Gas springs raise the strip lifters of a large stamping die. Their rods must not work directly on the lifters, which are of softer, prehardened steel. Design the piece that goes between; one die takes 19, and we build one die a year.

The datum is the lifter's underside. The rod's tip stands 16 mm below it and must always be in contact. The rod is 16 mm in diameter with a 1 mm bevel round its end. It pushes with 1 kN when extended and 1.6 kN when shut, over 117 mm of travel and up to 20 times a minute.

On the rod's axis, the lifter has a blind hole 10 mm in diameter and 13 mm deep. The piece must stay in it when the lifter is taken off. At the bottom of the stroke, some of these pieces enter a round way of 40 mm. Oil and metal dust get everywhere.

A mushroom-shaped stud suits this: a hard head for the rod and a thin stem for the hole. It is turned in one piece from O1, then hardened and ground.

The head is 16 mm high, exactly the gap to be filled. Its diameter of 26 mm reaches 5 mm past the rod all round, and leaves 7 mm a side in the 40 mm way. The rod touches it on a 14 mm circle, so 1.6 kN gives about 10 MPa. Behind, the head's shoulder spreads the same force over 452 mm² of the softer lifter, or 3.5 MPa.

The stem is 10.03 mm in diameter, a press fit that holds the stud when the lifter is off. It is 10 mm long, so it cannot bottom in the 13 mm hole before the shoulder seats. A tapered lead starts it straight. A groove under the head gives the grinding wheel room to run out.

CAD program (OpenSCAD, mm):

```openscad
// Striker. z = 0 is the lifter's underside. It is drawn upside down: the head points up here, and down toward the rod in the die.

$fn = 96;

PUCK_BEVEL = 1;
ROOT_R = 0.5;  // inside corners and grinding reliefs of hardened pieces
PLATE_T = 100;
PARALLEL_H = 245;
DECK = PARALLEL_H + PLATE_T;
LIFTER_T = 30;
FEED_LEVEL = 590;
LIFTER_Z = FEED_LEVEL - LIFTER_T;
LIFT_SPRING_LENGTH = 155;
LIFT_SPRING_STROKE = 125;
SPRING_PRELOAD = 1;
LIFT_SPRING_Z = DECK - 80;
LIFT_ROD_TIP = LIFT_SPRING_Z + LIFT_SPRING_LENGTH + LIFT_SPRING_STROKE - SPRING_PRELOAD;
STRIKER_D = 26;
STRIKER_H = LIFTER_Z - LIFT_ROD_TIP;
STEM_D = 10;
STEM_L = 10;
PRESS_FIT = 0.03;
STEM_LEAD = [0.5, 1.5];  // radial, axial

// A half-round groove where a ground diameter meets its shoulder.
function grinding_relief(r, z) =
    [for (a = [270 : -7.5 : 90]) [r + ROOT_R * cos(a), z + ROOT_R * sin(a)]];

STRIKER_HEAD = [
    [STRIKER_D / 2, 0],
    [STRIKER_D / 2, STRIKER_H - PUCK_BEVEL],
    [STRIKER_D / 2 - PUCK_BEVEL, STRIKER_H],
    [0, STRIKER_H]
];

module striker(head) {
    r = (STEM_D + PRESS_FIT) / 2;
    lead = STEM_LEAD[0];
    lead_l = STEM_LEAD[1];

    rotate_extrude()
        polygon(concat(
            [[0, -STEM_L], [r - lead, -STEM_L], [r, lead_l - STEM_L]],
            grinding_relief(r, -ROOT_R),
            head
        ));
}

striker(STRIKER_HEAD);
```
